Hung level from a forearm and a levelling link, this housing holds a palletizing tool's turning drive. The origin is on the tool axis in the drive's mounting face, x toward the elbow, z up. The drive enters from below: 100 mm spigot, twelve M6 on 125 mm, a 5 mm pin toward -y; its 60 mm square motor reaches z 141. At x 82, z 69, two caps with 32 mm noses sit on faces at y ±69.5, each with six M5 on 56 mm; a 98 mm wide hub with a 48 mm nose radius swings between them. At x -29, z 170, a 17 mm link pin is clamped between faces at y -57 and -71. The link pulls 1,700 N at y -38, and the drive turns with 228 N m. Conduit posts take M5 at (-30, -62.5, 202) and, underneath, at (-56, 56). A conduit clip takes M5 at (-67.4, -46.7, 28), on a face turned 22° from -x toward -y, and an earth screw takes M5 at (-18, 70.5, 44). From below, a 6 mm gauge pin at (66, -35) sets the tool's zero. The drive's grease plug is reached from +y, at x 0, z 12. Dusty hall; 60 a year.

The shape is a tub for the drive, a fork for the forearm and one tall ear for the link. At 60 a year a sand casting in A356 gives all three in one piece, from one pattern with a side core. The walls have 1.2° of draft, and the lower face and the ear's top carry 3 mm of stock for milling.

The tub is 104 mm wide inside at its floor, which clears the 98 mm hub. The floor is 19 mm thick, so the M6 threads, 12 mm deep in 15 mm holes, stay blind.

The ear is about 110 mm wide and 15 mm thick. The link bends it at the floor with 1,700 N × 151 mm = 257 N m, or about 9 MPa. The pull also lies 24.5 mm inboard of the wall's middle, which adds 42 N m: this twists the ear with 5.5 MPa of shear, about 13 MPa together, or, when the link is steep, bends it across its thickness with 10 MPa. All of this is small for A356. A raised pad thickens the wall round the pin.

The far wall is kept low ahead of its pivot cheek. Both cap bores and the pin's bore are finished in one set-up, since their parallelism keeps the wrist level.

CAD program (CadQuery, mm):

```python
"""Wrist housing. Origin on the tool axis, in the face that the drive is screwed to."""

from math import cos, radians, sin, tan
import cadquery as cq

PITCH = {3: 0.5, 4: 0.7, 5: 0.8, 6: 1, 8: 1.25, 10: 1.5, 12: 1.75}  # ISO 261 coarse


def ring(d, count, start=0):
    """Points evenly spaced on a bolt circle."""
    turns = [radians(start + 360 * k / count) for k in range(count)]
    return [(d / 2 * cos(t), d / 2 * sin(t)) for t in turns]


FIT = 0.03  # play in the drive pin's reamed hole
MASTER_AT, MASTER_D, MASTER_DEPTH = [(66, -35)], 6, 8  # a gauge pin, put up through the tool into the wrist, sets the tool's zero
LOOP_START = 135
LOOP_POST_R = 79
REDUCER_BOLTS, REDUCER_TAP = ring(125, 12, 15), 12
PEG_D, PEG_DEPTH = 5, 8  # the pin that clocks the drive in the wrist
DRIVE_PEG_ANGLE = 270
DRIVE_PEG = ring(125, 1, DRIVE_PEG_ANGLE)
RIM_T = 8
WRIST_BORE = 100
PLUG_Z = 20
PIVOT, LINK_PIVOT = (82, 69), (-29, 170)
WRIST_HALF, DRAFT, STOCK = 73.5, 1.2, 3
WRIST_ROWS = [(-STOCK, -74), (55, -71), (115, -65), (170, -56), (215, -47)]  # height, front face
CORNER_X = -34  # where the round front corners run into the sides
FORK_HALF, DECK_T, DECK_REAR, TUB_H, TUB_FRONT = 52, 19, 74, 62, -52
CHEEK_R, CHEEK_FOOT_X, EAR_H = 36, 48, 202
EAR_CORNERS = [(60, 132), (58, 192), (-15, EAR_H - 1), (-19, EAR_H + STOCK)]
CAP_SEAT_Y, CAP_SEAT_D = 69.5, 76
EAR_SEAT_Y, EAR_SEAT_D, EAR_RECESS_Y, EAR_RECESS_D = 57, 32, 71, 30
EAR_PAD = [(-58, [(-51, 130), (58, 130), (56, 189), (-49, 194)], 20, 8), (-75, [(-48, 151), (54, 151), (53, 185), (-48, 190)], 18, 6)]
PAD_BLEND = 3
CONDUIT_POST_AT = (-30, -62.5)
CLIP_ANGLE, CLIP_REACH, CLIP_SIDE, CLIP_Z, CLIP_PAD_H = 22, 80, 18, 28, 44  # seat of the lower conduit clip
CLIP_TAP = 12
EARTH_AT, EARTH_Y, EARTH_SEAT_D, EARTH_TAP, ACCESS_D = (-18, 44), 70.5, 22, 11, 7  # in the far wall
CAP_NOSE = 32
CAP_TAP = 11
CAP_BOLTS = ring(56, 6, 90)
PIN_D = 17
X, Y, Z = cq.Vector(1, 0, 0), cq.Vector(0, 1, 0), cq.Vector(0, 0, 1)


def facing(at, way, x=None):
    """A place at a point, its z axis along way."""
    return cq.Plane(at, x, way)


def below(points, z):
    return [facing((x, y, z), Z * -1) for x, y in points]


def drill(body, places, d, depth):
    """Holes into the faces that the places stand on."""
    holes = [cq.Solid.makeCylinder(d / 2, depth, place.origin, place.zDir * -1) for place in places]
    return body.cut(cq.Workplane(obj=cq.Compound.makeCompound(holes)))


def core_depth(d, depth):
    return depth + 3 * PITCH[d]


def tap(body, places, d, depth):
    """Blind tapped holes."""
    body = drill(body, places, d, depth)
    return drill(body, places, d - PITCH[d], core_depth(d, depth))


def blind_ream(body, places, d, depth):
    """Reamed holes, with the drilled room under them."""
    body = drill(body, places, d, depth)
    return drill(body, places, round(d) - 0.2, depth + 2)


def outline(corners, front, rear=None):
    """A wire from its four corners, rounded at the front and, if asked, at the rear."""
    face = cq.Face.makeFromWires(cq.Wire.makePolygon([cq.Vector(*c) for c in corners], close=True))
    face = face.fillet2D(front, sorted(face.Vertices(), key=lambda v: v.X)[:2])
    if rear:
        face = face.fillet2D(rear, sorted(face.Vertices(), key=lambda v: v.X)[-2:])
    return face.outerWire()


def polar(r, angle, z=0):
    return cq.Vector(r * cos(radians(angle)), r * sin(radians(angle)), z)


def leaning(size, z):
    """A half width of the wrist at height z, with its draft."""
    return size - z * tan(radians(DRAFT))


def cheek_point(angle, r=CHEEK_R):
    return (PIVOT[0] + r * cos(radians(angle)), PIVOT[1] + r * sin(radians(angle)))


def tub_section(z, front, half, r):
    """A level section with a rounded front, open to the rear."""
    return outline([(front, -half, z), (150, -half, z), (150, half, z), (front, half, z)], r)


def pad_section(y, corners, front, rear):
    """It leans with the wall, about the height of the link's pivot."""
    up = cq.Vector(0, sin(radians(DRAFT)), cos(radians(DRAFT)))
    plane = cq.Plane(cq.Vector(0, y, LINK_PIVOT[1]) - up * LINK_PIVOT[1], X, X.cross(up))
    return outline([(x, h, 0) for x, h in corners], front, rear).moved(cq.Location(plane))


def wrist_casting():
    """The housing as cast: a tub for the drive, a fork for the forearm, and an ear for the link."""
    foot, crown = WRIST_ROWS[0][0], WRIST_ROWS[-1][0]
    heel = (cheek_point(0)[0] + (PIVOT[1] - foot) * tan(radians(DRAFT)), foot)
    grown = [(z, -leaning(-FORK_HALF, z - DECK_T)) for z in (DECK_T, crown + 1)]
    rows = [tub_section(z, front, leaning(WRIST_HALF, z), CORNER_X - front) for z, front in WRIST_ROWS]
    side = (
        cq.Workplane("XZ", origin=(0, 90, 0))
        .polyline([cheek_point(DRAFT), heel, (-90, foot), (-90, EAR_H + STOCK), *reversed(EAR_CORNERS), cheek_point(42)])
        .threePointArc(cheek_point(20), cheek_point(DRAFT))
        .close()
        .extrude(180)
    )
    for (x, z), r in zip(EAR_CORNERS, (20, 10)):
        side = side.edges(cq.selectors.NearestToPointSelector((x, 0, z))).fillet(r)
    casting = cq.Workplane(obj=cq.Solid.makeLoft(rows)).intersect(side)

    # the far cheek and the front wall stop well below the ear
    far = (
        cq.Workplane("XZ")
        .polyline([cheek_point(115), (-5, TUB_H), (-90, TUB_H), (-90, crown), (150, crown), (150, cheek_point(42)[1]), cheek_point(42)])
        .threePointArc(cheek_point(80), cheek_point(115))
        .close()
        .extrude(-90)
    )
    casting = casting.cut(far)
    brow = (leaning(-FORK_HALF, 140 - DECK_T), 140)
    corners = [(0, TUB_H), (1, TUB_H), (1, crown + 1), (-grown[1][1], crown + 1), brow]
    lines = cq.Wire.makePolygon([cq.Vector(0, y, z) for y, z in corners])
    sweep = cq.Edge.makeTangentArc(cq.Vector(0, 0, TUB_H), cq.Vector(0, -1, 0.6), cq.Vector(0, *brow))
    front_wall = cq.Wire.assembleEdges([*lines.Edges(), sweep])
    casting = casting.cut(cq.Workplane(obj=cq.Solid.extrudeLinear(front_wall, [], cq.Vector(-90, 0, 0))))

    room = cq.Solid.makeLoft([tub_section(z, TUB_FRONT + FORK_HALF - half, half, 30) for z, half in grown], True)
    casting = casting.cut(cq.Workplane(obj=room).faces("<Z").edges("not >X").fillet(4))
    gap = [(z, -leaning(-FORK_HALF, z - DECK_T)) for z in (foot, DECK_T + 8)]
    rear = cq.Solid.makeLoft([tub_section(z, DECK_REAR + FORK_HALF - half, half, 6) for z, half in gap], True)
    casting = casting.cut(cq.Workplane(obj=rear))

    pad = cq.Solid.makeLoft([pad_section(*level) for level in EAR_PAD], True)
    wall = casting.val()

    def at_pad_foot(edge):
        """Whether the edge runs where the pad meets the wall."""
        middle = cq.Vertex.makeVertex(*edge.positionAt(0.5).toTuple())
        return middle.distance(pad) < 0.01 and middle.distance(wall) < 0.01

    return casting.union(cq.Workplane(obj=pad)).edges().filter(at_pad_foot).fillet(PAD_BLEND)


CHEEK_TANGENT = -52  # where the cheek's underside leaves its round end
CAP_SEATS = [facing((PIVOT[0], side * CAP_SEAT_Y, PIVOT[1]), Y * side, X) for side in (-1, 1)]
EAR_RECESS = facing((LINK_PIVOT[0], -EAR_RECESS_Y, LINK_PIVOT[1]), Y * -1)
EAR_SEAT = facing((LINK_PIVOT[0], -EAR_SEAT_Y, LINK_PIVOT[1]), Y)
EAR_TOP = facing((*CONDUIT_POST_AT, EAR_H), Z, X)
EARTH_SEAT = facing((EARTH_AT[0], EARTH_Y, EARTH_AT[1]), Y, Z)
ACCESS = facing((0, WRIST_HALF, PLUG_Z - RIM_T), Y)  # to the grease plug
ACCESS_DEPTH = WRIST_HALF - WRIST_BORE / 2 + 1
LOOP_SEAT = facing(polar(LOOP_POST_R, LOOP_START), Z * -1)
CLIP_WAY = polar(-1, CLIP_ANGLE)
CLIP_SEAT = facing(CLIP_WAY * CLIP_REACH + Z.cross(CLIP_WAY) * CLIP_SIDE + Z * CLIP_Z, CLIP_WAY, Z)

housing = wrist_casting().intersect(cq.Workplane().box(400, 400, EAR_H, centered=(True, True, False)))
wedge = (
    cq.Workplane("XZ", origin=(0, -(FORK_HALF - 2), 0))
    .polyline([cheek_point(CHEEK_TANGENT), (CHEEK_FOOT_X, 0), (130, 0), (130, PIVOT[1]), cheek_point(0)])
    .threePointArc(cheek_point(CHEEK_TANGENT / 2), cheek_point(CHEEK_TANGENT))
    .close()
    .extrude(30)
)
housing = housing.cut(wedge).cut(wedge.mirror("XZ"))
for seat, d in [*zip(CAP_SEATS, [CAP_SEAT_D] * 2), (EAR_RECESS, EAR_RECESS_D), (EAR_SEAT, EAR_SEAT_D), (EARTH_SEAT, EARTH_SEAT_D)]:
    housing = housing.cut(cq.Workplane(seat).circle(d / 2).extrude(6))
housing = housing.cut(cq.Workplane(CLIP_SEAT).center(CLIP_PAD_H / 2 - CLIP_Z, 0).rect(CLIP_PAD_H, 60).extrude(6))
housing = drill(housing, below([(0, 0)], 0), WRIST_BORE, DECK_T + 5)
housing = drill(housing, CAP_SEATS, CAP_NOSE, 22)
housing = drill(housing, [EAR_RECESS], PIN_D, EAR_RECESS_Y - EAR_SEAT_Y + 1)
housing = tap(housing, below(REDUCER_BOLTS, 0), 6, REDUCER_TAP)
housing = tap(housing, [facing(seat.toWorldCoords(at), seat.zDir) for seat in CAP_SEATS for at in CAP_BOLTS], 5, CAP_TAP)
housing = tap(housing, [EAR_TOP, CLIP_SEAT, LOOP_SEAT], 5, CLIP_TAP)
housing = blind_ream(housing, below(DRIVE_PEG, 0), PEG_D + FIT, PEG_DEPTH)
housing = blind_ream(housing, below(MASTER_AT, 0), MASTER_D, MASTER_DEPTH)
housing = tap(housing, [EARTH_SEAT], 5, EARTH_TAP)
housing = drill(housing, [ACCESS], ACCESS_D, ACCESS_DEPTH)

result = housing
```
